A replaceable sanding pad needs a fixing that screws into a spindle with a 5/16-24 UNF thread, 10.5 mm deep, over a washer 1 mm thick with an 8.2 mm hole. Seen from the pad's top face as datum, the fixing is moulded into a plastic plate 2 mm thick with a hub under it, 27 mm across and 3.5 mm deep, and must not show on the underside. It carries 40 N of pressure and 20 N of sideways drag, must not turn in the plastic when the pad is tightened or unscrewed by hand, and is needed 1,000 times a year.

Turning in the plastic is the main risk, since every pad change twists this joint. The head is therefore a hexagon, 18 mm across flats and 2 mm thick, buried in the hub with 1.5 mm of plastic beneath.

- I turn it from free-cutting steel 11SMnPb30, for its fine thread, and zinc plate it.
- Above the hexagon a 15 mm collar, 2 mm high, ends flush with the pad's top. The washer then clamps on steel, so plastic creep can't loosen the pad.
- The stud stands 9.5 mm above the top. After the washer, 8.5 mm enters the spindle and stops 2 mm short of the end of the thread.
- A relief 2 mm long and 6.3 mm across at the foot lets the thread run out, so the pad seats on its washer.

The part in build123d (millimetres):

```python
"""Pad stud."""

from build123d import *

PAD_THREAD = 7.94
BACKING_T = 2
STUD_HEX, STUD_HEAD_T, STUD_COLLAR_D, STUD_L = 18, 2, 15, 9.5


def half_section(points):
    """The half section of a round piece, from its (radius, height) corners."""
    with BuildSketch(Plane.XZ) as section:
        with BuildLine():
            Polyline(*points, close=True)
        make_face()
    return section.sketch


STUD_RELIEF_R, STUD_RELIEF_W = PAD_THREAD / 2 - 0.8, 2
STUD_PROFILE = [(PAD_THREAD / 2 - 0.8, STUD_L), (PAD_THREAD / 2, STUD_L - 0.8), (PAD_THREAD / 2, 0), (STUD_COLLAR_D / 2, 0), (STUD_COLLAR_D / 2, -BACKING_T)]

with BuildPart() as stud:
    revolve(half_section([(0, STUD_L), *STUD_PROFILE, (0, -BACKING_T)]), Axis.Z)
    with BuildSketch(Plane.XY.offset(-BACKING_T)):
        RegularPolygon(STUD_HEX / 2, 6, major_radius=False)
    extrude(amount=-STUD_HEAD_T)
    with BuildSketch():
        Circle(PAD_THREAD)
        Circle(STUD_RELIEF_R, mode=Mode.SUBTRACT)
    extrude(amount=STUD_RELIEF_W, mode=Mode.SUBTRACT)

result = stud.part
```
